At fifteen places inside a robot a moving cable bundle, 10 to 16 mm across, must be held to the casting so that its twist and pull stop there; take 50 N at the middle. Each place has two M3 threads 60 mm apart on bare machined metal, with the bundle crossing midway between them, and up to two earth straps with M3 ring lugs must end beside the bundle and connect to the casting. At three of the places two bundles of 14 or 16 mm cross side by side, up to 32 mm wide together, and run below the level of the threads' seats. One design should serve all places, 4,500 pieces a year, in oil mist at up to 40 °C.

One flat piece can hold the tie and earth the casting at the same time, provided that it is bare metal and stays clean. That points to stainless steel, laser cut from 3 mm sheet and tumbled, because a harness with thin insulation lies against its edges.

The bar is 68 x 8 mm with two 3.4 mm holes 60 mm apart. At 50 N in the middle it sees 50 × 60 / 4 = 750 N mm, and 750 / (8 × 3² / 6) = 63 MPa, well below yield.

A tongue stands out from the middle. Its neck is 6 mm wide for the cable tie, and its head is 10 mm wide so that the tie can't slip off. Two M3 threads lie 18 mm to each side of the middle, clear of the bundle. Two bundles side by side reach 16 mm out, but they pass under the bar, and the lugs lie on top of it. Sheet of 3 mm gives them six turns.

The model, in OpenSCAD:

```openscad
// Tie bar.

$fn = 96;

eps = 0.01;

screw_clearance = 3.4;  // M3
earth_screw = 3;
tie_bar = [68, 8, 3];
tie_span = 60;
tie_tongue = 7.5;
tie_earths = [[0, -18], [0, 18]];  // the screws of the earth straps that reach and leave the bar's casting

// A slot along y, of the given overall length
module slot(length, width) {
    hull()
        for (side = [-1, 1])
            translate([0, side * (length - width) / 2])
                circle(d = width);
}

module tie_bar_blank() {
    difference() {
        union() {
            slot(tie_bar[0], tie_bar[1]);
            translate([-tie_tongue, 0])
                square([tie_bar[1], 6], center = true);
            translate([-tie_tongue - 4.5, 0])
                slot(10, 3);
        }
        for (side = [-1, 1])
            translate([0, side * tie_span / 2])
                circle(d = screw_clearance);
    }
}

// The harness is tied to the neck of its tongue. It lies on bare metal, and earths its casting
module make_tie_bar() {
    difference() {
        linear_extrude(tie_bar[2])
            tie_bar_blank();
        for (earth = tie_earths)
            translate([earth[0], earth[1], -eps])
                cylinder(d = earth_screw, h = tie_bar[2] + 2 * eps);
    }
}

make_tie_bar();
```
